A 2.1 kg battery stands in a printed nylon tray in the waist of a walking robot, and something must lie between the two to stop rattling and rubbing at each step. The battery's base is 76 × 90 mm with corners of 5 mm radius, and the tray is 0.3 mm larger on every side. Centred in the tray's floor is an opening of 44 × 64 mm with 8 mm corners; four screw heads lie below the floor's surface. A strap holds the battery down from above and leaves up to 2 mm of height for this part. Landings double the battery's weight. Thirty a year, used dry and indoors.

The load is small: 41 N in a landing on about 4,060 mm² is 0.01 MPa. Grip and quietness matter more than strength, so I choose natural rubber, which holds the battery by friction and evens out the rough printed floor.

The outline is the battery's own, 76 × 90 mm with 5 mm corners. That supports the whole rim and drops into the tray without trimming. The middle is cut out to match the tray's opening, so no rubber hangs unsupported over the hole.

A thickness of 1.5 mm stays inside the 2 mm allowed and leaves the strap some room for tolerances. The part is flat with square edges, so it is cut from sheet in one stroke. It is glued to the tray, and stays there when the battery is lifted out.

CAD program (CadQuery, mm):

```python
"""Battery mat."""

import cadquery as cq

BATTERY = (76, 90, 155)
BATTERY_MAT_T = 1.5


def oblong(x0, x1, y0, y1, r):
    return (
        cq.Workplane("XY")
        .center((x0 + x1) / 2, (y0 + y1) / 2)
        .rect(x1 - x0, y1 - y0)
        .extrude(BATTERY_MAT_T)
        .edges("|Z")
        .fillet(r)
    )


mat = oblong(-BATTERY[0] / 2, BATTERY[0] / 2, -BATTERY[1] / 2, BATTERY[1] / 2, 5).cut(oblong(-22, 22, -32, 32, 8))

result = mat
```
